At the infeed end of a carton conveyor, an upright side carries one end of the belt's idle shaft. Sizes are in mm, measured in from the conveyor's end and down from the belt's sliding level.

- Shaft: 25 journal, 80 in, 66.6 down. It must slide 6.5 each way along the conveyor to set the belt.
- Its flange bearing stands 16 outside on spacers, on two M10 bolts at 43.2 in, 33.5 down and 116.8 in, 99.7 down.
- Inside, a round shield, 68 across, rides on the journal 0.5 from this side.
- Cross bars: M8 bolts at 180 and 230 in, each 25 and 60 down.
- The next frame section starts 290 in. A stand leg, 32 outside, joins the two with M8 bolts 266 in, 25 and 165 down.
- A lift-off guide rail rests at belt level. Its pocket, 3.2 wide and 26 high, is centred 180 in.
- Belt pull reaches 500 N, shared by two sides.
- It runs at 5 °C and is hosed every shift.
- 60 are needed a year.

This side has to hold a bearing that moves, and leave wash water nowhere to stay. I cut it by laser from 2.7 mm stainless 304: one cut makes the outline and every hole, and 60 a year would not pay for a press tool. Tumbling takes off the sharp edges.

The bearing's bolts sit in level slots, 24 x 11 mm, which give the 6.5 mm of travel each way. The shaft passes through a 51 mm hole. Even with the shaft at the end of its travel, 6.5 mm stays open round the journal for rinsing from outside, through the 16 mm gap behind the bearing.

The top edge lies at belt level and carries the rail. One tab, 70 x 25 mm, rises into the rail's pocket with 0.5 mm of play across the sheet.

The bottom edge is turned out by 45° on the brake. This stiffens the free edge and lets water drip outside the belt's path. The lip reaches about 11 mm out, well inside the 32 mm to the leg, and its bend starts some 25 mm below the lower joint bolt.

The part in build123d (millimetres):

```python
"""Tail side near."""

import math
from build123d import *

CURVE_LEAD = 105  # straight at each end of the curve section
INFEED_LEN = 1275
TAIL_LEN = 290
TAIL_JOINT = -CURVE_LEAD - INFEED_LEN
TAIL_END = TAIL_JOINT - TAIL_LEN
TAIL_X = TAIL_END + 80
SEAM = 0.5  # each section ends this far short of a joint
BELT_T = 13
BELT_PITCH = 25.4
TAKE_UP = 6.5  # the tail bearings slide so far each way, which is one row of belt in all
TEETH = 18
PITCH_R = round(BELT_PITCH / 2 / math.sin(math.pi / TEETH), 1)
SHAFT_Z = BELT_T / 2 - PITCH_R
SHEET_T, SHEET_BEND_R = 2.7, 3
TAIL_DEPTH = 203
BEAD = 15
DRIP_LIP, SIDE_CORNER_R = 11, 4  # the lip is turned out by 45 degrees
PORT_LEN, PORT_H, PORT_PITCH, PORT_COUNT, PORT_Z = 150, 11, 17.5, 4, -45  # one group of wash slots
KEYHOLE_D = 23
KEYHOLE_SEAT_D = 14.4
KEYHOLE_RISE = 16
TAB_W, TAB_H, TAB_R = 70, 25, 4  # they hold the straight rails, at 105 MPa under a push of 200 N
SHAFT_HOLE = 51  # round at the tail, a drop-out slot at the head
SPACER_ZS = (-25, -60)
TAIL_SPACERS = (TAIL_END + 180, TAIL_END + 230)
SPLICE_PITCH = 48
SPLICE_ZS = (SPACER_ZS[0], -165)
SPLICE_HOLES = [(s * SPLICE_PITCH / 2, z) for s in (-1, 1) for z in SPLICE_ZS]
BEARING_BOLTS = 99
BEARING_TILT = 42
BEARING_HOLES = [(s * BEARING_BOLTS / 2 * math.cos(math.radians(BEARING_TILT)), -s * BEARING_BOLTS / 2 * math.sin(math.radians(BEARING_TILT))) for s in (-1, 1)]
HEX = {4: (7, 2.8, 3.2, 4.5, 3.3), 8: (13, 5.3, 6.8, 9, 6.8), 10: (16, 6.4, 8.4, 11, 8.5)}
M8_HOLE = HEX[8][3]
M10_HOLE = HEX[10][3]


def elevation(x=0, y=0):
    """The side view, for a piece whose origin is at station x; it extrudes toward -y."""
    return Plane(origin=(-x, y, 0), x_dir=(1, 0, 0), z_dir=(0, -1, 0))


def folded(points, thickness, radius):
    """The section of a sheet folded at the given points of its middle line."""
    with BuildSketch(mode=Mode.PRIVATE) as section:
        with BuildLine():
            FilletPolyline(*points, radius=radius + thickness / 2)
        trace(line_width=thickness)
    return section.sketch


def keyhole():
    with BuildSketch(mode=Mode.PRIVATE) as hole:
        with Locations((0, KEYHOLE_RISE / 2)):
            SlotCenterToCenter(KEYHOLE_RISE, KEYHOLE_SEAT_D, rotation=90)
        with Locations((0, KEYHOLE_RISE)):
            Circle(KEYHOLE_D / 2)
    return hole.sketch


def wash_port():
    with BuildSketch(mode=Mode.PRIVATE) as slots:
        with GridLocations(0, PORT_PITCH, 1, PORT_COUNT):
            SlotOverall(PORT_LEN, PORT_H)
    return slots.sketch


def straight_side(start, end, depth, spacers, tab_xs, ports=(), keyholes=(), joints=(), bead_z=None, lip=False):
    """A near side from station start to end; its origin is on the top edge of the outer face, at start."""
    mid = SHEET_T / 2
    line = [(mid, TAB_H)]
    if bead_z:
        line += [(mid, bead_z + BEAD), (mid + BEAD, bead_z), (mid, bead_z - BEAD)]
    line += [(mid, DRIP_LIP - depth), (mid - DRIP_LIP, -depth)] if lip else [(mid, -depth)]
    first, last = start + SEAM * (start in joints), end - SEAM * (end in joints)
    with BuildPart(mode=Mode.PRIVATE) as side:
        extrude(Plane.YZ.offset(first - start) * folded(line, SHEET_T, SHEET_BEND_R), last - first, dir=(1, 0, 0))
        with BuildSketch(elevation(start)):  # down to the deck between the tabs
            with Locations((start, 0)):
                Rectangle(end - start, TAB_H, align=Align.MIN)
            with Locations([(x, 0) for x in tab_xs]):
                RectangleRounded(TAB_W, 2 * TAB_H, TAB_R, mode=Mode.SUBTRACT)
        extrude(amount=2 * SHEET_T, both=True, mode=Mode.SUBTRACT)
        with BuildSketch(elevation(start)):
            with Locations([(x, z) for x in spacers for z in SPACER_ZS]):
                Circle(M8_HOLE / 2)
            with Locations([(j + x, z) for j in joints for x, z in SPLICE_HOLES if start < j + x < end]):
                Circle(M8_HOLE / 2)
            for x in ports:
                with Locations((x, PORT_Z)):
                    add(wash_port())
            for place in keyholes:
                with Locations(place):
                    add(keyhole())
        extrude(amount=-SHEET_T, mode=Mode.SUBTRACT)
    return side.part


def free_corners(side, end):
    """The corners of a side's drip lip, and the top corner at its free end."""
    corners = side.edges().filter_by(lambda edge: math.isclose(edge.length, SHEET_T, abs_tol=0.001))
    return [*corners.group_by(Axis.Z)[0], corners.group_by(Axis.X)[end].sort_by(Axis.Z)[-1]]


with BuildPart() as side:
    add(straight_side(TAIL_END, TAIL_JOINT, TAIL_DEPTH, TAIL_SPACERS, TAIL_SPACERS[:1], joints=(TAIL_JOINT,), lip=True))
    with BuildSketch(elevation(TAIL_END)):
        with Locations((TAIL_X, SHAFT_Z)):
            Circle(SHAFT_HOLE / 2)
            with Locations(BEARING_HOLES):  # UCFL205 frame
                SlotCenterToCenter(2 * TAKE_UP, M10_HOLE)
    extrude(amount=-SHEET_T, mode=Mode.SUBTRACT)
    fillet(free_corners(side, 0), SIDE_CORNER_R)

result = side.part
```
